Carries the two folding blades of one drone rotor and sets them above the arm. Heights in mm from the top of the upper shaft bearing:
- Shaft 3 diameter, ending at 15.0, with two flats 2.5 apart over its last 4.5.
- The bearing's inner ring is 4.3 across and its shield starts at 4.5. The hub must press on the inner ring only.
- It passes a hole of 5.8 up to 1.0, and a cap's hole of 6.8 up to 2.1.
- Two blades pivot 5.7 either side of the shaft. Their roots have a 2.7 bore and lie between 14.75 and 17.15.
- A plate covers them from 17.3, with recesses 2.6 across and 0.45 deep for the pivots' ends. Between the blades it has a boss 5.2 across that reaches down to 16.0. An M1.6 screw through it pulls everything down.
- Each blade pulls outward with about 14 N at 7,800 rpm. Peak torque 9 mN m.
- 400,000 a year, used outdoors in the dry.

With 14 N on each blade, the pivots decide the top end. I mould them as 2.5 mm pins in one piece with an ABS hub, tall enough to enter the cover plate. Each pin carries its blade from the root alone: 14 N × 1.35 mm on 1.5 mm³ is about 12 MPa, under a third of the 40 MPa or so that ABS stands. It bends only about 0.01 mm and has 0.05 mm of play in the plate's recess, so the plate takes no load until a pin creeps or starts to give.

The pins stand on an oval head of 16.6 × 9 mm. Below it a sleeve about 6 mm across goes down through the cap with some 0.4 mm clear all round. The nose narrows to 5.3 mm, and to 4.4 mm where it meets the bearing, so it stays off the shield.

Two flats at the top of the bore turn the hub. They are moulded by the core pin, which saves a separate drive piece. The bore ends 0.1 mm above the shaft, leaving the screw room to draw the hub tight. A short neck between the pins carries the plate's clamping force, so the blades stay free to swing.

CAD program (CadQuery, mm):

```python
"""Hub. The top of the upper shaft bearing, from which the brief measures, is at z = 40.6."""

import math
import cadquery as cq

BOSS_DRAFT = 0.6  # bosses, ribs and cores
BEARING = (3, 7, 3)  # 683
TOP_BEARING_Z = 37.6
SHAFT_D = 3
SHAFT_TOP = 55.6
SHAFT_FLATS = 2.5
FLATS_L = 4.5
HUB_SCREW = 1.6
BLADE_PIVOT = 5.7
BLADE_PIN = 2.5
HUB_SLEEVE_D, HUB_Z, HUB_FLOOR, HUB_NECK = 6, (41.9, 53.7), 55.2, (5.2, 56.6)
HUB_NOSE, HUB_DRAW = (5.3, 4.4), 0.1  # bears on the upper bearing's inner ring; room over the shaft for the screw to draw it tight
HUB_OVAL = (16.6, 9)
PLATE_Z = (57.9, 59.3)
SIDES = (1, -1)


def lean(height, draft=BOSS_DRAFT):
    """How far a drafted wall leans over a height."""
    return abs(height) * math.tan(math.radians(draft))


def turned(points, x=0):
    """A body of revolution from (radius, height) about the vertical through (x, 0)."""
    return cq.Workplane("XZ", origin=(x, 0, 0)).polyline(points).close().revolve(360, (0, 0), (0, 1))


def make_hub():
    seat = TOP_BEARING_Z + BEARING[2]
    hub = (
        cq.Workplane("XY", origin=(0, 0, HUB_Z[1]))
        .slot2D(*HUB_OVAL)
        .extrude(HUB_FLOOR - HUB_Z[1])
        .faces("<Z")
        .edges()
        .fillet(0.9)
    )

    # nose, sleeve and neck
    sleeve = (HUB_SLEEVE_D - 0.1) / 2
    hub = hub.union(turned([
        (0, seat),
        (HUB_NOSE[1] / 2, seat),
        (HUB_NOSE[0] / 2, seat + 0.3),
        (HUB_NOSE[0] / 2, HUB_Z[0]),
        (sleeve, HUB_Z[0]),
        (sleeve + lean(HUB_Z[1] - HUB_Z[0]), HUB_Z[1]),
        (HUB_NECK[0] / 2 + lean(HUB_NECK[1] - HUB_FLOOR), HUB_FLOOR),
        (HUB_NECK[0] / 2, HUB_NECK[1]),
        (0, HUB_NECK[1]),
    ]))

    # blade pins
    shoulder = PLATE_Z[0] + 0.2
    for s in SIDES:
        hub = hub.union(turned([
            (0, HUB_FLOOR),
            (BLADE_PIN / 2 + lean(shoulder - HUB_FLOOR), HUB_FLOOR),
            (BLADE_PIN / 2, shoulder),
            (BLADE_PIN / 2 - 0.2, shoulder + 0.2),
            (0, shoulder + 0.2),
        ], s * BLADE_PIVOT))

    # shaft bore, with a lead-in at its mouth
    end = SHAFT_TOP + HUB_DRAW
    tip = (SHAFT_D + 0.05) / 2
    mouth = tip + lean(end - seat)
    bore = turned([(0, seat), (mouth, seat), (tip, end), (0, end)])
    lead = turned([
        (0, seat),
        (mouth - 0.01 + lean(0.3, 35), seat),
        (mouth - 0.01, seat + 0.3),
        (0, seat + 0.3),
    ])
    bore = bore.union(lead)

    # flats of the shaft
    y0, y1 = SHAFT_FLATS / 2 + 0.02, 2.2
    depth = end - (SHAFT_TOP - FLATS_L + 0.3)
    inset = lean(depth)
    for s in SIDES:
        flat = (
            cq.Workplane("XY", origin=(0, s * (y0 + y1) / 2, end))
            .rect(4, y1 - y0)
            .workplane(offset=-depth)
            .rect(4 - 2 * inset, y1 - y0 - 2 * inset)
            .loft(ruled=True)
        )
        bore = bore.cut(flat)
    hub = hub.cut(bore)

    screw = (
        cq.Workplane("XY", origin=(0, 0, SHAFT_TOP))
        .circle((HUB_SCREW + 0.2) / 2)
        .extrude(HUB_NECK[1] - SHAFT_TOP)
    )
    return hub.cut(screw)


result = make_hub()
```
